A fitter cleans the bath of a spray etcher through an opening in its 10 mm left wall, 280 mm wide and 190 mm high with corners of 10 mm radius, and needs at least 230 x 140 mm clear for an arm. On the wall's inner face, this part gives a flush 8 mm cover and its sponge seal, 2 mm thick when pressed, a seat all round; the cover's ten M5 x 20 screws stand on a rectangle of 258 x 168 mm, centred in the opening, four along each long side and three along each short one. They are of stainless steel, which ferric chloride attacks, so a PVC cap of 12 mm diameter, cemented on this part's inner face, closes each screw hole to the bath; it is hollowed 3 mm deep over the screw's end. The opening starts 20 mm above the filled level, so the seat meets splashes of ferric chloride at up to 50 °C and bears only the seal's pressure; 30 are made a year.

The wall alone offers the cover no ledge, so this frame puts one behind the opening. It is routed from 10 mm PVC sheet, which resists ferric chloride and can be welded to a PVC wall.

Outside it measures 302 x 212 mm. That laps the wall by 11 mm all round, for the weld. Inside it leaves 236 x 146 mm for the arm. Between the opening's edge and the window lies a seat 22 mm wide, with the screws on its middle line, so the sponge is pressed evenly on both sides of them.

The ten holes are tapped M5 straight into the sheet. Its 10 mm give 10 / 0.8 = 12.5 turns of thread, and a 20 mm screw, after 8 mm of cover and 2 mm of seal, ends level with the inner face, under its cap. The caps are needed because the holes go right through: an open one would let etchant reach the screw and creep out along its thread. The screws are 84 to 86 mm apart. The window's corners have a radius of 10 mm, like the opening's.

The model, in CadQuery:

```python
"""Cleanout frame.

x runs along the wall from the machine's front, y up from its underside: the opening's centre is at (245, 495).
z = 0 is the wall's inner face, and z points into the bath.
"""

import cadquery as cq


def grid(us, vs):
    return [(u, v) for u in us for v in vs]


def about(middle, half):
    return middle - half, middle + half


def grown(box, by):
    return box[0] - by, box[1] + by, box[2] - by, box[3] + by


def corners(box):
    return grid(box[:2], box[2:])


T = 10
OPENING_R = 10
LANE = 245
CLEANOUT, CLEANOUT_LAP = (*about(LANE, 140), 400, 590), 11  # in the left wall, over the bath: for an arm to strainer, float and floor
CLEANOUT_CLEAR, CLEANOUT_RING = grown(CLEANOUT, -2 * CLEANOUT_LAP), grown(CLEANOUT, -CLEANOUT_LAP)
CLEANOUT_SCREWS = corners(CLEANOUT_RING) + grid(about(LANE, 43), CLEANOUT_RING[2:]) + grid(CLEANOUT_RING[:2], [sum(CLEANOUT[2:]) / 2])


def rect(u0, u1, v0, v1, r, t):
    return (
        cq.Workplane("XY", origin=((u0 + u1) / 2, (v0 + v1) / 2, 0))
        .rect(u1 - u0, v1 - v0)
        .extrude(t)
        .edges("|Z")
        .fillet(r)
    )


def holes(d, points, t):
    return cq.Workplane("XY").pushPoints(points).circle(d / 2).extrude(t)


grow = CLEANOUT_LAP
t = T
hole = 5

result = (
    rect(*grown(CLEANOUT, grow), OPENING_R, t)
    .cut(rect(*CLEANOUT_CLEAR, OPENING_R, t))
    .cut(holes(hole, CLEANOUT_SCREWS, t))
)
```
